The wrist of a prosthetic hand bends between two fixed cheeks and is locked by a sprung cross bolt with a push button. Positions are along the bolt from the joint's middle; the button is on the minus side.

- Cheeks: from 8.2 to 15.2 mm on both sides, with 4 mm holes.
- Swinging sector: from 0.5 to 8 mm, with three 4 mm locking holes joined by a 2.7 mm slot. The outer two holes end at 3 mm.
- Pressing moves the bolt 5 mm to plus and must free the sector. A spring of 12 to 20 N returns it; the plus cheek's outer face must stop it.
- The button has a 3.9 mm bore from -31.5 to -28 mm.
- A 2.5 mm upright pin stands below the bolt at -12.7 mm. At rest the bolt holds it down; pressed, it lets the pin rise 0.8 mm or more, and on return pushes it down.
- Load from the sector: 1,200 N across the bolt.
- 150 a year.

At rest the full diameter, 3.97 mm, must bridge cheek and sector. It begins at 3.4 mm, clear of the blind holes' floor, and so engages 4.6 mm of the sector. The load acts about 2.5 mm from the cheek: 1,200 × 2.5 / 6.1 mm³ = 490 MPa in bending. A soft stainless steel would bend, so I take 420, hardened and ground.

To free the sector, a 2.6 mm waist runs from -4.8 to 3.4 mm. Pressed, it lies from 0.2 to 8.4 mm, across the whole sector, and slides in the slot.

For the upright pin there is a 2.2 mm neck that arrives over it at the end of the stroke and lets it rise about 1 mm. The neck's plus side is a 30° ramp, which drives the pin down again as the bolt returns. A groove at 15.15 mm takes a retaining clip that lands on the plus cheek. The other end is a press fit in the button's bore. All features are round, so the bolt is turned.

CAD program (CadQuery, mm):

```python
"""Lock bolt."""

from math import cos, radians, tan
import cadquery as cq

DETENT_R = 16.5
TURN_LOCK_D = 2.5
TURN_LOCK_TURN = 140.5
JOURNAL_PLAY = 0.03  # of the ground bolt in the cheeks' holes, taken off the bolt
LEAD_IN = 0.3
CHEEK_X = 8.2
CHEEK_T = 7
BOLT_D = 4 - JOURNAL_PLAY
BOLT_HOLE = 4
BOLT_WAIST = 2.6
BOLT_STROKE = 5
BOLT_ENDS, BOLT_WAIST_X, BOLT_CLIP_X = (-31.5, 17), (-4.8, 3.4), CHEEK_X + CHEEK_T
BOLT_NECK_D = 2.2
BOLT_RAMP = 30
BOLT_CLIP_D, BOLT_CLIP_SPAN = 3.2, (BOLT_CLIP_X - 0.05, BOLT_CLIP_X + 0.6)  # DIN 6799 3.2
TURN_LOCK_X = DETENT_R * cos(radians(TURN_LOCK_TURN))


def half_section(points):
    """(radius, z) points of a turned piece."""
    return cq.Workplane("XZ").polyline(list(points)).close()


def ring_section(bore, outside, low, high):
    return half_section([(bore / 2, low), (outside / 2, low), (outside / 2, high), (bore / 2, high)])


def solid_section(outside):
    return half_section([(0, outside[0][1]), *outside, (0, outside[-1][1])])


BOLT_OUTSIDE = [(BOLT_D / 2 - LEAD_IN, BOLT_ENDS[0]), (BOLT_D / 2, BOLT_ENDS[0] + LEAD_IN), (BOLT_D / 2, BOLT_ENDS[1] - LEAD_IN), (BOLT_D / 2 - LEAD_IN, BOLT_ENDS[1])]
BOLT_NECK_X = [TURN_LOCK_X - BOLT_STROKE + side * TURN_LOCK_D / 2 - 0.2 for side in (-1, 1)]
BOLT_NECK = [(BOLT_HOLE / 2 + 0.2, BOLT_NECK_X[0]), *((BOLT_NECK_D / 2, x) for x in BOLT_NECK_X),
             (BOLT_HOLE / 2 + 0.2, BOLT_NECK_X[1] + ((BOLT_HOLE - BOLT_NECK_D) / 2 + 0.2) / tan(radians(BOLT_RAMP)))]

result = (
    solid_section(BOLT_OUTSIDE).revolve(360, (0, 0, 0), (0, 1, 0))
    .cut(ring_section(BOLT_WAIST, 6, *BOLT_WAIST_X).revolve(360, (0, 0, 0), (0, 1, 0)))
    .cut(ring_section(BOLT_CLIP_D, 6, *BOLT_CLIP_SPAN).revolve(360, (0, 0, 0), (0, 1, 0)))
    .cut(half_section(BOLT_NECK).revolve(360, (0, 0, 0), (0, 1, 0)))
)
```
